Some users want a gripper's head to turn 90 degrees instead of 180. Design a stop that stays on the head: parked out of the way, or refitted to meet a fixed stop screw. Sizes are in mm from its M2.5 fixing thread, which points at the swivel axis.

- Seat: its floor is 9.5 from the axis. Two legs, 5 wide and 1.5 deep, run forward and to the left, 11 long, with corners of R1.5.
- Fixing thread: 3.5 deep from the seat's floor, with the spindle right behind it.
- Stop screw: M4, 8.6 to the rear, 20.5 from the axis.
- A fixed plate stands 11.6 to the rear, and a fixed neck there has an 18 mm radius. The neck's front end is 4.6 to the rear.
- Reach from the axis: 28 at most, with the fixing screw.
- 29 N at 8 bar, plus the blow, sideways to the thread, toward the left leg.
- Changed over with one key.
- 400 a year.

The blow lands 11 mm above the seat and 8.6 to one side of the fixing screw, so it both tilts and twists the stop. I don't leave that to one M2.5 screw.

So the post, 4.96 square and 15 tall, has a foot with a toe 11 mm long. In use the toe lies behind the blow. It presses on the seat's floor against the tilt, 29 x 11 / 11 = 29 N, and against the seat's walls to resist the twist.

At the top a lug reaches 10.5 sideways, at right angles to the toe. It starts 19 from the axis, 1 mm clear of the neck, and covers the stop screw. Turning the piece a quarter puts the toe in the other leg and the lug aside. A single long screw, M2.5 x 18, runs through the post and 3 mm into the thread, which leaves 0.5 mm to the spindle.

The steady load bends the post with about 16 MPa. O1 tool steel, hardened and ground on the striking face and the foot's flanks, stands the repeated blows.

CAD program (build123d, mm):

```python
"""Quarter stop. Parked with its lug aside. Refitted with the lug to the rear, it meets the stop screw after 90 degrees;
the toe then lies behind the blow, and takes its tilt into the seat's floor and its twist into the seat's walls.
The origin is on the fixing thread's axis at the seat's floor, with z away from the swivel axis. It is drawn parked: -y is forward and +x is to the left."""

from math import radians, tan
from build123d import *

DRILL_POINT = 140
HEAD_W = 46
HEAD_T = 22
SMALL_HOLE = 2.7
DOG_W = 4.96
DOG_T = 4
DOG_R = 1.5
POST_END = 24.5
POST_SEAT_DEPTH, POST_LUG, POST_FILLET = 1.5, 10.5, 2
TOE_L = 11
TOE_T = 4
TOE_CHAMFER = DOG_R
Z = Vector(0, 0, 1)


def turned(profile, at=(0, 0, 0), way=Z, mode=Mode.ADD):
    """Revolves a profile of (diameter, distance) about the line from at along way."""
    frame = Plane(at, z_dir=way)
    with BuildSketch(Plane(at, x_dir=frame.x_dir, z_dir=-frame.y_dir)) as section:
        Polygon(*[(d / 2, s) for d, s in profile], align=None)
    revolve(section.sketch, Axis(at, way), mode=mode)


def point_length(d):
    return d / 2 / tan(radians(DRILL_POINT / 2))


def drilled(at, way, d, depth):
    turned([(0, 0), (d, 0), (d, depth), (0, depth + point_length(d))], at, way, Mode.SUBTRACT)


DOG_FLOOR = HEAD_W / 2 - DOG_T
POST_FLOOR = HEAD_T / 2 - POST_SEAT_DEPTH
POST_L, POST_NECK = POST_END - POST_FLOOR, DOG_FLOOR - POST_FLOOR
POST_OUTLINE = [(-DOG_W / 2, 0), (DOG_W / 2, 0), (DOG_W / 2, POST_NECK), (POST_LUG, POST_NECK), (POST_LUG, POST_L), (-DOG_W / 2, POST_L)]

with BuildPart() as post:
    with BuildSketch(Plane.XZ) as outline:
        Polygon(*POST_OUTLINE, align=None)
        fillet(outline.vertices().sort_by_distance((*POST_OUTLINE[2], 0))[0], POST_FILLET)
    extrude(amount=DOG_W / 2, both=True)
    with BuildSketch(Plane.YZ) as toe:
        Polygon((0, 0), (0, POST_NECK), (-DOG_W / 2, POST_NECK), (-DOG_W / 2, TOE_T), (-TOE_L, TOE_T), (-TOE_L, 0), align=None)
        fillet(toe.vertices().sort_by_distance((-DOG_W / 2, TOE_T, 0))[0], POST_FILLET)
    extrude(amount=DOG_W / 2, both=True)
    chamfer(post.faces().sort_by(Axis.Y)[0].edges().filter_by(Axis.Z), TOE_CHAMFER)
    drilled((0, 0, POST_L), -Z, SMALL_HOLE, POST_L)

result = post.part
```
